Joins a mower engine's downward shaft to the knife carrier, and drives a generator belt. Heights are in mm above the ground, deck lowered.

- Shaft: 25 mm, shoulder at 102, end at 42, key 8 x 7 x 50. An M10 bolt (head 9.2 high) with a washer 32 x 6 holds the part.
- Carrier: 5 mm plate between 24.6 and 29.6, with a 40.3 mm centre hole and four 8.4 mm holes on a 62 mm circle for M8 screws from below. The bolt's head must not hang below it.
- Belt: XPZ section, middle at 88, pitch diameter 80.
- A belt guard, 1.5 mm sheet with its underside at 64, has an 84 mm hole. It goes on from below after this part, and clippings must stay out.
- 3,000 rpm, 14 N m peak, with blows from stones.
- 600 a year.

Everything lies on one axis, so one turned piece of C45 replaces a separate hub, pulley and seal, and they can't run out against each other.

At the bottom an 80 mm flange, 12 mm thick, takes the four M8 threads. A 40 mm pilot centres the carrier. Inside it a 33 mm recess swallows washer and bolt: the head ends at 41 - 6 - 9.2 = 25.8, above the carrier's underside. The washer's seat is at 41, 1 mm beyond the shaft's end, so the bolt clamps the hub against the shoulder.

An 80 mm collar from 61 to 68 fills the guard's hole, leaving a 2 mm gap, and throws clippings off. Flange and collar are both smaller than 84 mm, so the guard passes over them.

The belt groove is cut directly at 88, with 34° between its flanks. The neck is 44 mm, which leaves 6 mm of wall behind the broached keyway. Zinc plating protects it.

The model, in OpenSCAD:

```openscad
// Cutter hub. The end bolt lies in a recess, above the cut.

$fn = 192;
eps = 0.01;

LEAD_IN = 0.5;
SHAFT_D = 25;
KEY = [8, 3.3];  // DIN 6885: wide, depth in hub
END_WASHER_D = 32;
CUT_LOW = 20;
HUB_SEAT = 41;
HUB_TOP = 102;
HUB_FLANGE_D = 80;
HUB_FLANGE_T = 12;
HUB_NECK_D = 44;
HUB_PILOT_D = 40;
HUB_PILOT_L = 4;
HUB_PCD = 62;
HUB_RECESS_D = END_WASHER_D + 1;
BELT_Z = 88;
BELT_W = 9.7;
BELT_PITCH_H = 2;
BELT_ANGLE = 34;
PULLEY_W = 16;
GROOVE_DEEP = 11;
HUB_PITCH_D = 80;
CARRIER_T = 5;
KNIFE_T = 4;
KNIFE_PLAY = 0.6;
CARRIER_LOW = CUT_LOW + KNIFE_T + KNIFE_PLAY;
HUB_Z = CARRIER_LOW + CARRIER_T;
GUARD_Z = 64;
FLINGER_Z = [GUARD_Z - 3, GUARD_Z + 4];  // a collar of the hub fills the guard's hole and throws clippings off

// A hub's keyway toward +x.
module keyway(shaft) {
    translate([0, -KEY[0] / 2])
        square([shaft / 2 + KEY[1], KEY[0]]);
}

// The outline of a pulley's rim, from below upward.
function v_groove(pitch_d) =
    let (
        rim = pitch_d / 2 + BELT_PITCH_H,
        top = BELT_W / 2,
        foot = top - GROOVE_DEEP * tan(BELT_ANGLE / 2)
    )
    [
        [rim, BELT_Z - PULLEY_W / 2],
        [rim, BELT_Z - top],
        [rim - GROOVE_DEEP, BELT_Z - foot],
        [rim - GROOVE_DEEP, BELT_Z + foot],
        [rim, BELT_Z + top],
        [rim, BELT_Z + PULLEY_W / 2]
    ];

module hub() {
    foot = HUB_Z - HUB_PILOT_L;
    bore = SHAFT_D / 2;
    neck = HUB_NECK_D / 2;

    difference() {
        rotate_extrude()
            polygon([
                [bore, HUB_SEAT],
                [HUB_RECESS_D / 2, HUB_SEAT],
                [HUB_RECESS_D / 2, foot],
                [HUB_PILOT_D / 2 - LEAD_IN, foot],
                [HUB_PILOT_D / 2, foot + LEAD_IN],
                [HUB_PILOT_D / 2, HUB_Z],
                [HUB_FLANGE_D / 2, HUB_Z],
                [HUB_FLANGE_D / 2, HUB_Z + HUB_FLANGE_T],
                [neck, HUB_Z + HUB_FLANGE_T],
                [neck, FLINGER_Z[0]],
                [HUB_FLANGE_D / 2, FLINGER_Z[0]],
                [HUB_FLANGE_D / 2, FLINGER_Z[1]],
                [neck, FLINGER_Z[1]],
                [neck, BELT_Z - PULLEY_W / 2],
                each v_groove(HUB_PITCH_D),
                [neck, BELT_Z + PULLEY_W / 2],
                [neck, HUB_TOP],
                [bore + LEAD_IN, HUB_TOP],
                [bore, HUB_TOP - LEAD_IN]
            ]);

        linear_extrude(HUB_TOP + eps)
            keyway(SHAFT_D);

        for (a = [45 : 90 : 315])
            rotate([0, 0, a])
                translate([HUB_PCD / 2, 0, HUB_Z - eps])
                    cylinder(d = 8, h = HUB_FLANGE_T + 2 * eps);  // M8
    }
}

hub();
```
